Two AAA cells in the back of a wall light need a lid that opens without tools, two lids to a light and 600,000 a year. Its recess in the rear face is 57.2 mm wide, 27 mm long and 1.5 mm deep, and runs out through the end of the case. The cells start 1.55 mm above the rear face and don't push on the lid. Take x from the recess's centre line; both fastening points are centred 10 mm from its closed end. At x = -28.6 the 1.5 mm floor has two pockets behind it, 4.4 mm wide, 9 mm apart and 1.6 mm deep sideways. On the other side an opening 12.4 mm wide runs from the bay's wall at x = 27.1 to a floor edge at 31.7, notched 8 mm wide for a fingernail. Behind that opening 16 mm of height is free, but at one of the two lids a lead crosses a corner of it, about 13.8 mm above the rear face. The lid must sit flush against the wall.

A lid that is opened for every change of cells needs a latch that bends gently, so it is moulded in ABS, with the latch in one piece with the plate. The plate is 56.6 x 26.6 x 1.5 mm: flush with the rear, clear of the cells, and with 0.3 mm at each side.

Two tongues, 4 mm wide, reach 1.5 mm past one edge and hook behind the floor. They go in first, and the lid swings shut on them.

The latch is a strip 12 mm wide and 1.2 mm thick at its fold, bent like a hairpin nearly 12 mm high. The free height is used because a long strip bends with little stress: about 4.5 N at the nail gives some 27 MPa on the inside of the fold, where the tight bend raises the 18 MPa of a straight strip by half, and ABS yields at about 40 MPa. Its heel backs on the bay's wall, and its barb catches 0.9 mm behind the floor edge, on both sides of the nail notch. The gap in the fold lets the legs meet before they are overbent.

CAD program (OpenSCAD, mm):

```openscad
/*
Battery cover.

x = 0 is the recess's centre line and z = 0 the rear face, with z up into the case.
y = 0 is the line of the fastenings, 10 mm from the recess's closed end, with y up toward the end of the case.
BAY_Y, LATCH_Y, COVER_IN and COVER_OUT count from the middle of the case.
*/

$fn = 96;
eps = 0.01;

SIDES = [1, -1];
WIDTH = 76;
LENGTH = 114;
DEPTH = 20;
EDGE_R = 0.5;
FINE_R = 0.3;
FLOOR = 1.5;
THIN = 1.2;
DRAFT = 1;
FIT = 0.1;
PLAY = 0.2;
CELL_L = 44.3;
CELL_PITCH = 11;
PLATE_T = 0.4;
BUTTON_D = 4.8;
BUTTON_H = 0.8;
BUTTON_SLOPE = 25;
SPRING_D = 4.2;
SPRING_WIRE = 0.5;
SPRING_L = 5;
SPRING_SEAT = PLATE_T + ((BUTTON_D - SPRING_D) / 2 + SPRING_WIRE) * tan(BUTTON_SLOPE);  // room that the contact plate takes up under the cell's spring, at the end of the bay
BAY_Y = 42.5;
BAY_L = SPRING_SEAT + SPRING_L + CELL_L + BUTTON_H + PLATE_T;
BAY_W = 2 * CELL_PITCH;
COVER_W = 56.6;
COVER_IN = BAY_Y - BAY_W / 2 - THIN;
COVER_OUT = LENGTH / 2 - FIT;
LATCH_X = 31.7;
LATCH_Y = 40;
LATCH_W = 12;
LATCH_H = 10;
FOLD_X = 29.1;
FOLD_R = 0.55;
BARB = 0.9;
TONGUE_W = 4;
TONGUE_L = 1.5;
TONGUE_PITCH = 9;

edge = COVER_W / 2;
heel = BAY_L / 2 + FLOOR + FIT;
tab = LATCH_X - FIT;
catch = FLOOR + FIT;

function fold_point(r, a) = [FOLD_X + r * cos(a), LATCH_H + r * sin(a)];

// folded latch: its heel backs on the bay's wall, its barb slopes along its swing, and the legs meet before they yield
module latch() {
    intersection() {
        rotate([90, 0, 0])
            linear_extrude(2 * LATCH_W, center = true)
                polygon([
                    [heel + THIN, 0],
                    [heel, 0],
                    for (a = [180 : -360 / $fn : 0]) fold_point(FOLD_R + THIN, a),
                    [tab - FINE_R, LATCH_H / 2],
                    [LATCH_X + BARB, catch + BARB],
                    [LATCH_X + BARB, catch + BARB / 2],
                    [tab, catch],
                    [tab, 0],
                    [tab - FLOOR - PLAY, 0],
                    for (a = [0 : 360 / $fn : 180]) fold_point(FOLD_R, a)
                ]);
        linear_extrude(DEPTH, scale = [for (w = [WIDTH, LATCH_W]) 1 - 2 * DEPTH * tan(DRAFT) / w])
            square([WIDTH, LATCH_W], center = true);
    }
}

// plate, flush with the rear and with the end of the case
module plate() {
    translate([0, (COVER_IN + COVER_OUT) / 2 - LATCH_Y, 0])
        linear_extrude(FLOOR)
            offset(r = EDGE_R)
                offset(delta = -EDGE_R)
                    square([COVER_W, COVER_OUT - COVER_IN], center = true);
}

module tongue() {
    rotate([90, 0, 0])
        linear_extrude(TONGUE_W, center = true)
            polygon([
                [THIN - edge, FLOOR - eps],
                [THIN - edge, FLOOR + THIN],
                [-edge - TONGUE_L, FLOOR + THIN],
                [-edge - TONGUE_L, catch],
                [-edge, catch],
                [-edge, FLOOR - eps]
            ]);
}

union() {
    latch();
    plate();

    // tongues
    for (side = SIDES)
        translate([0, side * TONGUE_PITCH / 2, 0])
            tongue();
}
```
